- An upright supply pipe passes through the floor of a tank's drain sump. This part lets it through without any oil leaking down beside it.
- Datum: upper face of the sump floor, 2 mm steel sheet, on the pipe's axis. The floor can be cut to suit.
- Pipe: 26.9 mm outside. It hangs from a manifold whose underside is 368 mm above datum, and is lowered into place together with it. It does not move afterwards.
- Below the floor, a hose nut on the pipe begins 14 mm under datum.
- Free radius round the axis: 45 mm.
- When the bath is emptied, 110 l/min leave the sump through an outlet of 44 mm bore, and oil backs up over it.
- No load beyond the oil's own pressure. Mineral oil, 10 to 35 °C.
- Quantity: 200 a year.

A seal round the pipe would have to be fitted blind as the manifold comes down, and would age in oil. An open tube that stands higher than the oil needs no seal.

How high the oil stands follows from the outlet. 110 l/min through 1,520 mm² is 1.2 m/s; with an outlet coefficient of 0.6 that takes (1.2 / 0.6)² / (2 x 9.81) = 0.2 m of head. The sleeve is 300 mm long and ends 294 mm above the sump floor, so about 90 mm are spare. The level is to be tested.

The other end stands 4 mm out under the sheet. That gives the weld an edge and leaves 8 mm to the hose nut.

It is S235 tube, 40 x 2 mm, sawn to length, welded tight into the floor and powder coated with the tank. The 36 mm bore leaves 4.55 mm all round the pipe. A sleeve welded half a degree out of square in the 2 mm sheet has its upper end 2.6 mm off, which still leaves almost 2 mm for the pipe's own lean. A 32 x 2 mm tube would leave only 0.55 mm all round: over 300 mm the pipe jams in it once it leans 0.2° to the sleeve.

The part in build123d (millimetres):

```python
"""Riser sleeve. Welded into the sump, it stands above any oil there: the riser passes without a seal.
Its lower end lies on z = 0, which is 6 mm under the upper face of the sump floor."""

from build123d import *

CUT = Mode.SUBTRACT
TUBE_WALL = 2
RISER_SLEEVE_D = 40  # its bore leaves the 26.9 pipe 4.55 all round, for a sleeve welded out of square
RISER_SLEEVE_L = 300
BASE = Location()


def rounds(d, span, places=(BASE,), mode=Mode.ADD):
    """A cylinder over the span along z of each place."""
    with Locations(*places), Locations((0, 0, sum(span) / 2)):
        Cylinder(d / 2, abs(span[1] - span[0]), mode=mode)


def bores(d, span, places=(BASE,)):
    rounds(d, span, places, CUT)


outer = RISER_SLEEVE_D
inner = RISER_SLEEVE_D - 2 * TUBE_WALL
length = RISER_SLEEVE_L
edge = 0

with BuildPart() as part:
    rounds(outer, (0, length))
    if inner:
        bores(inner, (0, length))
    if edge:
        chamfer(part.edges().filter_by(GeomType.CIRCLE), edge)

result = part.part
```
